A seal is needed under the screw cap of a drone's tank filler. The cap is opened at every refill.

- It lies on the flat end of the neck, a ring of 54 mm inside and 73 mm outside diameter.
- A filler screen hangs in the neck; its flange, 59 mm across and 1 mm thick, lies on the same face.
- Tightened by hand, the cap's flat floor lies 1.7 mm above that face; its inside is 76 mm across.
- The seal must keep water-based crop chemicals in when the tank sloshes, and spring back after each opening.
- The workshop should be able to replace it by hand.
- 150 are needed a year.

A plain flat ring is enough, because both faces are flat. From 2 mm sheet the ring is squeezed to 1.7 mm, or 15%: enough to seal by hand force, and little enough for the rubber to recover. EPDM suits water-based chemicals and weather.

The screen's flange takes the inner part of the seat. The ring therefore starts at 60 mm, 0.5 mm outside the flange, and ends at 72 mm, 0.5 mm inside the edge of the neck. That leaves a sealing band 6 mm wide. The flange is thinner than the gap, so it cannot hold the cap off the rubber. Cutting from sheet needs no mould, and the ring has no right way up.

The part in CadQuery (millimetres):

```python
"""Filler gasket."""

import cadquery as cq

FILLER_D = 76
FILLER_BORE = 54
GASKET_T = 2
FILLER_GASKET = (FILLER_D - 4, FILLER_BORE + 6)

d, bore = FILLER_GASKET

result = cq.Workplane("XY").circle(d / 2).circle(bore / 2).extrude(GASKET_T)
```
